A motor's rear bearing, 62 mm across, sits in an aluminium plate and has to be held down by its outer ring, whose face runs from 55 to 62 mm in diameter. A push on the shaft lifts that ring with 3,600 N. The bearing stands 0.15 mm above the floor of a 79.4 mm recess, where six M3 threads lie on a 71 mm circle. Inside, a circlip turning with the shaft sweeps 49.5 mm. An encoder hub turns 7.3 mm above the bearing's face, and a 0.8 mm steel cup and 1.65 mm screw heads must fit below it as well. The plant builds 2,000 motors a year.

The lifting force acts inside the screw circle and tries to roll the ring over. From the middle of the bearing's face to the screws is 6.25 mm, so the ring's section bends with 3,600 × 6.25 / 2π = 3,580 N mm. In 4 mm sheet, with the holes taken off its width, that makes 160 MPa, well inside S355. At 3 mm it would be 284 MPa, and more than 4.8 mm would not fit under the hub.

A flat ring with six holes is laser work, then tumbled and zinc plated. Its 55 mm bore covers the outer ring's whole face and clears the circlip by 2.7 mm. At 78.6 mm outside it drops into the recess with 0.4 mm all round. Because the bearing stands proud, the screws clamp it before the ring can reach the recess floor.

The part in build123d (millimetres):

```python
"""Bearing retainer."""

from build123d import *

RETAINER_ID, RETAINER_OD, RETAINER_T = 55, 78.6, 4
RETAINER_CIRCLE = 71
RETAINER_SCREWS = 6
THREADS = {3: (0.5, 2.5, 3.4), 4: (0.7, 3.3, 4.5), 5: (0.8, 4.2, 5.5)}

with BuildPart() as retainer:
    with BuildSketch():
        Circle(RETAINER_OD / 2)
        Circle(RETAINER_ID / 2, mode=Mode.SUBTRACT)
        with PolarLocations(RETAINER_CIRCLE / 2, RETAINER_SCREWS):
            Circle(THREADS[3][2] / 2, mode=Mode.SUBTRACT)
    extrude(amount=RETAINER_T)

result = retainer.part
```
